- One half of a fixed bend that leads 40 mm balls from an upright tube into a tilting barrel. The other half meets it in the bend's middle plane.
- Datum: the tube's axis and the top of the round platform on it. The tube's bore is 44 mm.
- The tilt axis lies 58 mm up and 45 mm ahead.
- The barrel's holder is 82 mm in diameter. Its rear face lies 3 mm behind the tilt axis and swings 30° up and 20° down.
- In the top of the holder's 49 mm bore, a ramp 16 mm wide gives extra room. It lies 27.7 mm above the barrel's axis at the rear face and meets the bore 5 mm ahead of the tilt axis.
- The barrel's flared mouth starts 6 mm ahead of the axis and is 45.8 mm wide there.
- An M4 thread in the platform lies 33 mm to the right, as seen from the front.
- Balls may push with 19 N in a jam.
- 2,000 a year, indoors.

A closed bend can't be moulded over a straight core, so the split down its middle lets this half draw sideways. ABS with a 2.5 mm wall is ample for a 19 N push, but the thinner tongue needs more.

The bore is 44 mm and the bend's radius 45 mm, which brings the ball out level with the tilt axis. The lips are cut back along the holder's swing and clear it by 1.3 to 2 mm. That opens a gap in the balls' way. A ball rounding the bend runs on the outer wall, so a tongue continues that wall to 1 mm behind the axis. It curls down by 4° to guide the ball under the barrel's edge when the head points down.

In ABS the tongue would be too weak. With the head 20° down, a ball jammed at its tip presses up with about 15 N, shared by the two halves. This half's share is 6 mm wide, 1.3 mm thick and stands out 15.5 mm, so it sees 7.5 × 15.5 / (6 × 1.3² / 6) = 69 MPa, and ABS yields at about 40 MPa. It can't be made much thicker, as it clears the barrel's mouth by only 0.9 mm when the head is fully up. This half is therefore moulded in PA6-GF30, which bears about 100 MPa even when moist, over 1.4 times the stress. The other half's tongue bears as much, so its designer is asked for the same material.

Two ears take screws into the other half. The foot's slot for its M4 screw is open outward, along the mould's draw, so it needs no slide.

The model, in CadQuery:

```python
"""Right elbow. x points to the rear, y up and z to the right as seen from the front; the platform's top is at y = 137."""

import math
import cadquery as cq

DUCT = 44
SHELL = 2.5
PLATFORM_Z = 137
TILT_Z = 195
AHEAD = 45
TILT_RANGE = (-20, 30)
ELBOW_FOOT = 33
ELBOW_EARS = [(-AHEAD + (AHEAD + 28.5) * math.cos(math.radians(a)), TILT_Z - AHEAD + (AHEAD + 28.5) * math.sin(math.radians(a))) for a in (5, 50)]
TONGUE_HALF = 6
TONGUE_T = 1.3  # bears a jammed ball in PA6-GF30, but not in ABS
TONGUE_ROOT, TONGUE_TIP, TONGUE_CURL = 21, 1, 4  # behind the tilt axis; degrees downward


def block(x0, x1, y0, y1, z0, z1):
    return cq.Workplane("XY", origin=(x0, y0, z0)).box(x1 - x0, y1 - y0, z1 - z0, centered=False)


def elbow_tube(r, low):
    """Drawn from the right, about the upright tube's axis."""
    bend = AHEAD * math.sqrt(0.5)
    path = (
        cq.Workplane("XY")
        .moveTo(0, low)
        .lineTo(0, TILT_Z - AHEAD)
        .threePointArc((-AHEAD + bend, TILT_Z - AHEAD + bend), (-AHEAD, TILT_Z))
    )
    return cq.Workplane("ZX", origin=(0, low, 0)).circle(r).sweep(path)


def tongue_tube(r):
    """The bend's last stretch, curled down about the tongue's root: it steers the ball under the barrel's lip when the head is down."""
    x = TONGUE_ROOT - AHEAD
    y = TILT_Z - AHEAD + math.sqrt((AHEAD + DUCT / 2) ** 2 - TONGUE_ROOT ** 2)
    return elbow_tube(r, PLATFORM_Z).rotate((x, y, 0), (x, y, 1), TONGUE_CURL)


def barrel_swing():
    """The room that the barrel's holder needs ahead of the elbow."""
    lip = lambda angle: (-AHEAD + 5 + 40 * abs(math.sin(math.radians(angle))), TILT_Z + 40 * math.copysign(math.cos(math.radians(angle)), angle))
    return (
        cq.Workplane("XY")
        .polyline([(-AHEAD + 5, TILT_Z), lip(TILT_RANGE[1]), (-80, TILT_Z + 40), (-80, TILT_Z - 40), lip(TILT_RANGE[0])])
        .close()
        .extrude(30, taper=-1)
    )


def elbow_half():
    """The fixed bend behind the tilt axis. Its lips are cut back to pass the barrel, and a tongue leads the ball over the gap"""
    body = elbow_tube(DUCT / 2 + SHELL, PLATFORM_Z)
    body = body.cut(block(-80, 40, PLATFORM_Z - 1, TILT_Z + 40, -40, 0))

    foot = cq.Workplane("XY").moveTo(0, PLATFORM_Z + 0.16).rect(14, 6.32).extrude(ELBOW_FOOT + 5, taper=0.55)
    slot = (
        cq.Workplane("XZ", origin=(0, PLATFORM_Z - 1, 0))
        .polyline([(-2.2, ELBOW_FOOT - 2.2), (2.2, ELBOW_FOOT - 2.2), (2.4, 45), (-2.4, 45)])
        .close()
        .extrude(-5)
        .edges("|Y and <Z")
        .fillet(2.1)
    )
    body = body.union(foot).cut(block(-8, 8, PLATFORM_Z - 4, PLATFORM_Z, -40, 40)).cut(slot)

    ear = (
        cq.Sketch()
        .polygon([(-10, -3.2), (3.2, -3.2), (3.2, 3.2), (-10, 3.2), (-10, -3.2)])
        .vertices(">X")
        .fillet(3.1)
        .reset()
    )
    for x, y in ELBOW_EARS:
        outward = math.degrees(math.atan2(y - TILT_Z + AHEAD, x + AHEAD))
        body = body.union(
            cq.Workplane("XY", origin=(x, y, 0)).transformed(rotate=(0, 0, outward)).placeSketch(ear).extrude(3, taper=1)
        )

    body = body.cut(elbow_tube(DUCT / 2, PLATFORM_Z - 1)).cut(barrel_swing())

    tongue = (
        tongue_tube(DUCT / 2 + TONGUE_T)
        .cut(tongue_tube(DUCT / 2))
        .intersect(block(TONGUE_TIP - AHEAD, TONGUE_ROOT - 1 - AHEAD, TILT_Z + 8, TILT_Z + 40, 0, TONGUE_HALF))
    )
    hole = cq.Solid.makeCone(3.2 / 2, 3.2 / 2 - 8 * math.tan(math.radians(0.55)), 8)
    holes = cq.Workplane("XY").pushPoints(ELBOW_EARS).eachpoint(lambda place: hole.moved(place))
    return body.union(tongue).cut(holes)


result = elbow_half()
```
